Inside a positioner's pedestal, a bundle of six cables must be held on the centreline between two flat rails. The rails' inner faces are 350 mm apart; each rail is 40 mm wide, and your part is welded between them. A round rubber-lined clip, 56 mm across with a 15 mm band, rests on the part's face midway between the rails. Its M6 screw sits 35 mm from the middle, toward one rail. The cables cross at right angles to the line between the rails. They twist in service, and someone pulling them in may load the clip with 200 N in any direction. The same part serves in two places, once lying flat and once upright: 300 a year. Dry, under a hood.

A straight strip between the rails is the shortest path, and it works lying or standing. It is laser cut from S235, 350 × 50 × 6 mm, with square ends that butt against the rails for welding.

A pull of 200 N square to the face is the worst direction. Even if the welded ends are counted as free, the middle sees 200 × 350 / 4 = 17,500 N mm on 300 mm³: 58 MPa, against 235. It gives by less than 1 mm. Along the cables the strip is loaded on edge and is far stiffer.

The one M6 thread is 35 mm off the middle, so the clip centres the bundle. The 6 mm thickness gives one screw diameter of thread, and no nut has to be held behind the strip.

The model, in build123d:

```python
"""Cable shelf."""

import math
from typing import NamedTuple
from build123d import *

PZ = (0, 0, 1)
PITCH = {3: 0.5, 4: 0.7, 5: 0.8, 6: 1, 8: 1.25, 10: 1.5, 12: 1.75, 16: 2}  # ISO 261, coarse
LEAD_IN = 0.5  # chamfer on bores, pilots and shaft ends


class Holes(NamedTuple):
    """Like holes in one face. out points out of the metal; depth is a tapped hole's thread, or the wall if it goes through."""

    spots: list
    out: tuple
    d: float
    depth: float
    kind: str = "plain"  # plain, tapped, fit (H7) or countersunk
    through: bool = True
    sink: tuple = ()
    fine: float = 0

    @property
    def pitch(self):
        return self.fine or PITCH[self.d]

    @property
    def core(self):
        return math.ceil(round(10 * (self.d - self.pitch), 3)) / 10

    def places(self, lift=0):
        return [Plane(Vector(p) + Vector(self.out) * lift, z_dir=self.out).location for p in self.spots]

    def backs(self, lift=0):
        """The places at the holes' other ends."""
        return [place * Rot(180, 0, 0) for place in self.places(-self.depth - lift)]


COLUMN_W = 350
CLIP_SCREW = 35
SHELF_W, SHELF_T = 50, 6  # one shelf carries the harness's guide, the other its clamp
SHELF_TAP = Holes([(0, CLIP_SCREW, SHELF_T)], PZ, 6, SHELF_T, "tapped")


def drill(*patterns):
    """Cuts hole patterns into the piece that is being built."""
    for holes in patterns:
        r = holes.d / 2
        line = [(r, 0), (r, -holes.depth)]
        if holes.kind == "fit":
            line[:1] = [(r + LEAD_IN, 0), (r, -LEAD_IN)]
        elif holes.kind == "countersunk":
            line[:1] = [(holes.sink[0] / 2, 0), (r, r - holes.sink[0] / 2)]
        elif holes.sink:
            line[:1] = [(holes.sink[0] / 2, 0), (holes.sink[0] / 2, -holes.sink[1]), (r, -holes.sink[1])]
        if holes.kind == "tapped" and not holes.through:  # drilled two pitches past the thread
            line += [(holes.core / 2, -holes.depth), (holes.core / 2, -holes.depth - 2 * holes.pitch)]
        cutter = Solid.revolve(Face(Wire.make_polygon([(x, 0, z) for x, z in [(0, 0), *line, (0, line[-1][1])]])), 360, Axis.Z)
        with Locations(*holes.places()):
            add(cutter, mode=Mode.SUBTRACT)


def outline(points, radius=0):
    """A polygon with round corners; a point's third number is its own radius."""
    turn = sum(a[0] * b[1] - a[1] * b[0] for a, b in zip(points, [*points[1:], points[0]]))
    with BuildSketch() as sketch:
        Polygon(*[p[:2] for p in points[:: 1 if turn > 0 else -1]], align=None)
        for x, y, *own in points:
            if r := own[0] if own else radius:
                fillet(sketch.vertices().sort_by_distance((x, y, 0))[0], r)
    return sketch.sketch


def mirrored(half):
    return [*half, *[(-p[0], *p[1:]) for p in half[::-1]]]


def plate(sketch, t, *patterns):
    with BuildPart() as piece:
        extrude(sketch, t)
        drill(*patterns)
    return piece.part


result = plate(outline(mirrored([(SHELF_W / 2, -COLUMN_W / 2), (SHELF_W / 2, COLUMN_W / 2)])), SHELF_T, SHELF_TAP)
```
